Four of these hold the clear cover of a robot car above its circuit board; at 4,000 cars that is 16,000 a year. The board is 1.6 mm thick and the cover 2 mm, and their facing sides must stay 21 mm apart. Both have 2.2 mm holes in line at each place.

Space is short at the rear pair: the edge of the wheel notch in the board runs 3 mm from the hole's centre. Pupils pick the car up by its cover, at worst by one corner, which puts the whole 1.9 N on one of these parts. Teachers take the cover off to change cells, term after term, so the joint at the top has to survive many openings. The one at the bottom stays closed.

Repeated opening asks for metal threads, and 2.2 mm holes ask for M2. Brass C360 cuts and taps cleanly at that size, and 4 mm hexagon bar needs no work on its sides. Its corners reach 2.3 mm from the centre, inside the 3 mm to the notch, and the flats let a spanner hold the post while a screw is tightened.

The length is the gap itself, 21 mm, faced at both ends. The corners are chamfered there, so no burr stands on the cover.

Each end is tapped 7 mm deep in a hole drilled to 8.5 mm plus its point. A 6 mm screw through the cover engages 4 mm, two diameters. An 8 mm one from below, with a 0.5 mm washer, engages 5.9 mm and doesn't bottom. About 3 mm of solid brass stays between the holes; tapping M2 right through 21 mm would be slow and break taps. The 1.9 N is trivial for either thread.

CAD program (build123d, mm):

```python
"""Post."""

from math import radians, tan
from build123d import *

POST_AF = 4
POST_L = 21
POST_CHAMFER = 0.3
POST_THREAD, POST_PITCH, POST_THREAD_L, POST_DRILL_L = 2, 0.4, 7, 8.5

flat, core = POST_AF / 2, (POST_THREAD - POST_PITCH) / 2
with BuildPart() as post:
    with BuildSketch():
        RegularPolygon(flat, 6, major_radius=False)
    extrude(amount=POST_L)
    # Each end: the corners chamfered, a tapped hole with its drill point
    for end in (Plane.XZ, Plane((0, 0, POST_L), x_dir=(1, 0, 0), z_dir=(0, 1, 0))):
        with BuildSketch(end):
            Polygon((flat, 0), (flat + 2 * POST_CHAMFER, 0), (flat + 2 * POST_CHAMFER, 2 * POST_CHAMFER), align=None)
            Polygon((0, 0), (POST_THREAD / 2 + 0.1, 0), (POST_THREAD / 2, 0.1), (POST_THREAD / 2, POST_THREAD_L), (core, POST_THREAD_L),
                    (core, POST_DRILL_L), (0, POST_DRILL_L + core / tan(radians(59))), align=None)
        revolve(axis=Axis.Z, mode=Mode.SUBTRACT)

result = post.part
```
